A step-up transformer works at 30 Hz with 20 V peak on a primary of 140 turns, in the worst case as a full square wave. Its magnetic circuit must stay below 1.5 T. The primary and two high-voltage windings sit side by side on one limb, on a former 38.4 mm long that needs 12.3 mm of room on each side of that limb. Four M4 bolts on a 65 x 52 mm rectangle hold the transformer to its posts. Three stand in a row at 150 mm centres, which makes 900 a year. The unit is air-cooled and dry.

At 30 Hz the flux sets the size. The limb needs at least 20 / (4 x 30 x 140 x 1.5) = 794 mm² of steel. A 26 mm tongue with a 36 mm stack has 936 mm² and runs at 1.27 T, or 1.34 T if 95 % of the stack is steel. A square 26 mm stack would reach 1.76 T.

These are EI 78 laminations, 78 x 65 mm, stamped from 0.5 mm M400-50A sheet. The outline is standard, so it needs no tool of our own. Es and Is are interleaved through the coil, which keeps the air gaps small, and the finished stack is impregnated.

Each window is 13 x 39 mm and takes the former with 0.6 mm to spare in length. The outer limbs are 13 mm wide, half the tongue, since each carries half the flux. Holes of 4.5 mm at the corners take the bolts.

The part in CadQuery (millimetres):

```python
"""Core."""

import cadquery as cq

TONGUE = 26
STACK = 36
CORE_BOLTS, CORE_HOLE = (2.5 * TONGUE, 2 * TONGUE), 4.5


result = (
    cq.Workplane("XY")
    .rect(3 * TONGUE, 2.5 * TONGUE)
    .rarray(1.5 * TONGUE, 1, 2, 1)
    .rect(TONGUE / 2, 1.5 * TONGUE)
    .rarray(*CORE_BOLTS, 2, 2)
    .circle(CORE_HOLE / 2)
    .extrude(STACK / 2, both=True)
)
```
